Four lifting belts bend over a long roller, and this fixed axle carries the roller's two ball bearings. Distances are from the middle, the same on both sides.

- Bearings: bore 25, 15 wide, from 200 to 215. The outer rings turn with the roller; the inner rings stand still and must slide on by hand. The pair needs 0.25 mm of float at each end.
- Between the bearings the roller's bore is 46 mm.
- Support plates: from 219 to 239. Each offers a level edge 8.5 mm below the axis, open above, with an M8 thread at 229.
- The axle must not turn.
- Load on each bearing: 5.6 kN, of which 5.3 act downward and 1.9 toward the rear.
- 40 a year, each laid in from above with its roller already on.

Because the load presses the axle down onto two open edges, it needs no bores in its supports, only flats. Each end is milled to 17 mm across for the last 21 mm. The lower flat rests on the edge 8.5 mm under the axis, and an M8 screw through a 9 mm cross hole clamps it down, so that it can neither turn nor slide to the rear.

The body is 30 mm bright bar in C45, turned at both ends to 24.98 mm, so the standing inner rings slide on. The shoulders lie 199.75 mm from the middle, which gives the 0.25 mm of float.

Bending is greatest under the bearings: 5.6 kN x 21.5 mm / 1,530 mm³ = 79 MPa, modest for C45. The 30 mm middle also stays well clear of the roller's 46 mm bore. The finish is blackened, thin enough for the bearing fit.

The model, in build123d:

```python
"""Roller axle, from its middle: Z runs along it to the right, and Y is up."""

from build123d import *

SIDES = (1, -1)  # right, left
CUT = Mode.SUBTRACT
CLEAR = {3: 3.4, 4: 4.5, 5: 5.5, 6: 6.6, 8: 9, 10: 11, 12: 13.5, 14: 15.5}  # ISO 273 clearance holes


def grid(us, vs):
    return [(u, v) for u in us for v in vs]


THICK = 20
RING_PLAY = 0.02
ROLLER_FLOAT = 0.25
THRUST = 4
PLANE = THICK + THRUST  # a plate and the gap beside it
OUTER_X = 267
LINK_X = OUTER_X - 2 * PLANE
DEFLECTOR_BEARING = (25, 52, 15)
AXLE_D = 30
AXLE_FLATS = 17


def panel(u0, u1, v0, v1, radius=0, mode=Mode.ADD):
    with Locations(((u0 + u1) / 2, (v0 + v1) / 2)):
        RectangleRounded(abs(u1 - u0), abs(v1 - v0), radius, mode=mode) if radius else Rectangle(abs(u1 - u0), abs(v1 - v0), mode=mode)


def shape(*points, mode=Mode.ADD):
    area = sum(a[0] * b[1] - a[1] * b[0] for a, b in zip(points, points[1:] + points[:1]))
    Polygon(*(points if area > 0 else points[::-1]), align=None, mode=mode)


def block(x0, x1, y0, y1, z0, z1, radius=0, mode=Mode.ADD):
    with BuildSketch(Plane.XY.offset(z0)) as plan:
        panel(x0, x1, y0, y1, radius)
    extrude(plan.sketch, amount=z1 - z0, mode=mode)


def rods(d, z0, z1, spots=((0, 0),), plane=Plane.XY, mode=Mode.ADD):
    with BuildSketch(plane.offset(z0)) as plan:
        with Locations(*spots):
            Circle(d / 2)
    extrude(plan.sketch, amount=z1 - z0, mode=mode)


def spin(*points, mode=Mode.ADD):
    """A body of revolution about Z from (diameter, z) corners."""
    with BuildSketch(Plane.XZ) as half:
        shape(*[(d / 2, z) for d, z in points])
    revolve(half.sketch, Axis.Z, mode=mode)


DEFLECTOR_END = LINK_X - 4
DEFLECTOR_SEAT = DEFLECTOR_END - DEFLECTOR_BEARING[2]
AXLE_SHOULDER = DEFLECTOR_SEAT - ROLLER_FLOAT

d, end = DEFLECTOR_BEARING[0] - RING_PLAY, LINK_X + THICK
half = [(AXLE_D, AXLE_SHOULDER), (d, AXLE_SHOULDER), (d, end - 1), (d - 2, end), (0, end)]
with BuildPart() as axle:
    spin(*half, *[(d, -z) for d, z in half[::-1]])
    for s, t in grid(SIDES, SIDES):
        block(-d, d, t * AXLE_FLATS / 2, t * d, s * (LINK_X - 1), s * end, mode=CUT)
    rods(CLEAR[8], -d, d, [(0, s * (LINK_X + THICK / 2)) for s in SIDES], Plane.XZ, CUT)

result = axle.part
```
